- What it does: closes the right end of a control box and carries the plugs that a technician reaches from outside.
- Datum: the box's back face (depth) and mid-height; mm.
- Box: a folded channel of 2 mm aluminium sheet, 245 high and 73 deep outside, inside bend radius 2. The end stays in it for good, flush with the front rim, where a gasket seals.
- Four panel connectors with M16 x 1.5 threads, nuts 19 across flats inside, in a row up the wall.
- One pressure vent, M12 x 1.5, nut 15 across flats.
- An equipment panel fills the first 5 of depth.
- Dust and dripping water. 200 a year.

To seal against drips, the end is welded in all round, so it must be of the same metal as the channel: 2 mm 5052 aluminium. It is a flat laser-cut blank, and the holes come with the outline at no extra set-up.

The blank is 241 x 71 mm, which fits between the channel's walls and on its back sheet. Two corners have a 2 mm radius to follow the inside bends, so the weld gap stays even. The front edge ends level with the rim for the gasket.

All holes lie 38 mm from the back, near the middle of the depth, where the nuts clear the equipment panel. The four connector holes, 16.2 mm, are 29 apart; nuts of 19 across flats measure 22 over their corners, so 7 mm stays between them. The vent's 12.3 mm hole sits near the top, away from the plugs.

The model, in build123d:

```python
"""Socket end, drawn with the box on its back: y runs up the wall from mid-height, z is the depth from the box's back face.

BOX_Z (the box's mid-height), SOCKETS_Z and VENT_Z are heights on the whole machine; STAND_FRONT (the box's back face) and SOCKET_Y are depths on it.
"""

from build123d import *

SHEET_T, SHEET_R = 2, 2  # covers and boxes: thickness and inside bend radius
BOX_Z = 834.5
BOX = (340, 245, 73)
STAND_FRONT = 116
GLAND_HOLE = 12.3
SOCKETS_Z, SOCKET_Y, SOCKET_HOLE = [755 + 29 * k for k in range(4)], 78, 16.2  # M12 sockets to IEC 61076-2-101
VENT_Z = 936
RIGHT = (1, 0, 0)
LEFT = (-1, 0, 0)
REAR = (0, 1, 0)
HANG = (Align.CENTER, Align.CENTER, Align.MAX)


def facing(point, way):
    """A place whose z axis points along way."""
    return Plane(point, x_dir=REAR if abs(way[0]) == 1 else RIGHT, z_dir=way).location


def drilled(points, way, d, depth):
    with Locations(*[facing(p, way) for p in points]):
        Cylinder(d / 2, depth, align=HANG, mode=Mode.SUBTRACT)


def outline(plane, corners):
    """A polygon on a plane; a corner's third number is its radius."""
    with BuildSketch(plane) as sketch:
        with BuildLine():
            Polyline([c[:2] for c in corners], close=True)
        make_face()
        for u, v, radius in [c for c in corners if len(c) == 3]:
            fillet(sketch.vertices().sort_by_distance((u, v, 0))[0], radius)
    return sketch.sketch


def mirrored(half):
    return [*half, *[(-c[0], *c[1:]) for c in half[::-1]]]


def end_wall(height, depth):
    """Closes the end of a channel, from x = 0 to the right."""
    extrude(outline(Plane.YZ, mirrored([(height / 2 - SHEET_T, SHEET_T, SHEET_R), (height / 2 - SHEET_T, depth)])), SHEET_T, dir=RIGHT)


with BuildPart() as end:
    end_wall(*BOX[1:])
    for places, d in ((SOCKETS_Z, SOCKET_HOLE), ([VENT_Z], GLAND_HOLE)):
        drilled([(0, z - BOX_Z, STAND_FRONT - SOCKET_Y) for z in places], LEFT, d, SHEET_T)

result = end.part
```
